This plate covers the lower left flank of a driverless truck and carries its charging contacts. In mm, y from the truck's front datum, z from the floor; the body wall behind it is flat.
- The wall has M10 threads at y 330 and 529, z 261 and 583.
- The contact block, 90 wide and 112 high, is centred at (520, 420). Its two M6 screws, 45 above and below, enter the plate by 13 and must not reach the wall.
- Two Ø9 charging cables come through a Ø24 grommet hole in the wall at (545, 420). The grommet's end, also Ø24, stands 3 out of the wall.
- The leg's top is at z 240, and the battery door's lower edge at 632. The front cover's edge runs from y 242 at the bottom to 261 at z 604.
- Nothing but the block may stand out.
- Mass is welcome here as ballast, up to 20 kg.
- 200 a year.

Since mass is welcome, I don't need a thin cover with welded nuts. A flat S235 plate 19 mm thick weighs about 17 kg. It takes the contact block's M6 threads directly, with 6 mm left between the screws' ends and the wall.

The four M10 screws are countersunk, so the outside stays smooth. Their heads take under 6 mm of the thickness. A 26 mm hole lets the charging cables through; it leaves 1 mm all round the grommet's end, so the two needn't line up exactly, and the contact block hides it.

The plate runs from y 268 to 597 and from z 241 to 604, clear of cover, leg and door. The rear edge slopes forward above z 400, with an 18 mm corner at the top. The outline and the cable hole are laser-cut. The screw holes are drilled, since the 5 mm holes for the M6 threads are too small to laser-cut well in 19 mm plate. Then the plate is countersunk, tapped in a jig and powder coated.

CAD program (build123d, mm):

```python
"""Side plate left."""

from build123d import *

T19 = 19.05
CLEAR = {3: 3.4, 4: 4.5, 5: 5.5, 6: 6.6, 8: 9, 10: 11, 12: 13.5, 16: 17.5, 20: 22}
SUNK_HEAD = 2.24  # ISO 10642, in diameters
DUCT_Y = 545
SIDE_PLATE = [(268, 241), (597, 241), (597, 400), (572, 604, 18), (268, 604)]
SIDE_SCREWS = [(y, z) for y in (330, 529) for z in (261, 583)]
CHARGE_AT, CHARGE_SCREWS = (520, 420), (-45, 45)
PORT_D = 24


def outline(corners):
    """A sketch through corners (u, v), rounded where one is (u, v, radius)."""
    with BuildSketch() as sketch:
        Polygon(*[c[:2] for c in corners], align=None)
        for corner in corners:
            if len(corner) > 2:
                fillet(sketch.vertices().sort_by_distance((*corner[:2], 0))[0], corner[2])
    return sketch.sketch


def on(plane, points):
    return [plane.location * Pos(p[0], p[1]) for p in points]


def holes(places, diameter, depth=None):
    with Locations(*places):
        Hole(diameter / 2, depth)


def sunk(places, size):
    with Locations(*places):
        CounterSinkHole(CLEAR[size] / 2, SUNK_HEAD * size / 2, counter_sink_angle=90)


side = -1

with BuildPart() as plate:
    extrude(Plane.YZ * outline(SIDE_PLATE), T19)
    outside = Plane.YZ.offset(T19)
    sunk(on(outside, SIDE_SCREWS), 10)
    if side < 0:  # carries the charging contacts
        holes(on(outside, [(CHARGE_AT[0], CHARGE_AT[1] + z) for z in CHARGE_SCREWS]), 6)
        holes(on(outside, [(DUCT_Y, CHARGE_AT[1])]), PORT_D + 2)
        mirror(about=Plane.YZ, mode=Mode.REPLACE)

result = plate.part
```
